Each track of a panel-cleaning robot has a drive shaft that ends in a 25 × 47 × 12 mm ball bearing just inside the outer side plate; this part holds the bearing's outer ring and closes the shaft's end against spray. Measured inward from the plate's inner face, the shaft stops at 2 mm, the bearing lies from 3 to 15 mm, a 31 mm spacer ring that turns with the shaft begins at 15.2 mm and the drive wheel at 17.2 mm, while the plate itself is 5 mm thick with a 66.3 mm round opening on the shaft's axis, and the belt leaves 120 mm of room across. The belt loads the bearing with up to 800 N radially, the ring must slide in by hand because the inner ring is already pressed on the shaft, and 300 are needed a year.

The cap has to locate a bearing from a thin plate, so it goes in from the inside and centres itself in the plate's opening. A 66 mm spigot, 5 mm long, fills the 66.3 mm hole and ends flush outside. A 98 mm flange, 10 mm thick, lies against the plate and stays inside the belt's 120 mm. Its four M5 threads on a 43 mm radius take countersunk screws from outside.

The bearing seat is 47.02 mm, a sliding fit, and 12 mm deep. A step to 40 mm stops the outer ring. Load on the seat is only 800 / (47 × 12) = 1.4 MPa, so aluminium 6061-T6 is enough, and the neck round the seat can be 58 mm, a 5.5 mm wall. The closed end is 4 mm thick and stands 3 mm clear of the shaft.

All of it is round, so it is turned from a sawn disc. The threads are tapped in a jig.

The model, in FreeCAD:

```python
"""Bearing cap. z = 0 is the side plate's inner face and z runs outward, so what lies inward of the plate has a negative z."""

import math
import FreeCAD as App
import Part
from FreeCAD import Vector


def polar(radius, angle):
    return Vector(radius * math.cos(math.radians(angle)), radius * math.sin(math.radians(angle)), 0)


def ring(radius, count, first=0):
    return [polar(radius, first + 360 * k / count) for k in range(count)]


DOWN = Vector(0, 0, -1)
PITCH = {3: 0.5, 4: 0.7, 5: 0.8, 6: 1, 8: 1.25, 10: 1.5, 12: 1.75, 16: 2}
SLIDE = 0.02
PLATE_T = 5
HOUSING_D, HOUSING_SCREWS = 98, ring(43, 4, 45)
SPIGOT_D = 66
start, edge = -15, 0.5


def through(at, along, size, wall):
    """A hole that is tapped right through a wall."""
    past = 2 * PITCH[size]
    return Part.makeCylinder(size / 2, wall + past, at, along)


bearing_r = (47 + SLIDE) / 2
outside = [
    (58 / 2 - edge, start),
    (58 / 2, start + edge),
    (58 / 2, -10),
    (HOUSING_D / 2, -10),
    (HOUSING_D / 2, 0),
    (SPIGOT_D / 2, 0),
    (SPIGOT_D / 2, PLATE_T - edge),
    (SPIGOT_D / 2 - edge, PLATE_T),
]
inside = [
    (bearing_r + edge, start),
    (bearing_r, start + edge),
    (bearing_r, start + 12),
    (40 / 2, start + 12),
    (40 / 2, start + 16),
    (0, start + 16),
    (0, PLATE_T),
]
points = [Vector(r, 0, z) for r, z in outside + inside[::-1]]
section = Part.Face(Part.makePolygon(points + points[:1]))
piece = section.revolve(Vector(0, 0, 0), Vector(0, 0, 1), 360)

holes = [through(at, DOWN, 5, 10) for at in HOUSING_SCREWS]

result = piece.cut(holes)
Part.show(result)
```
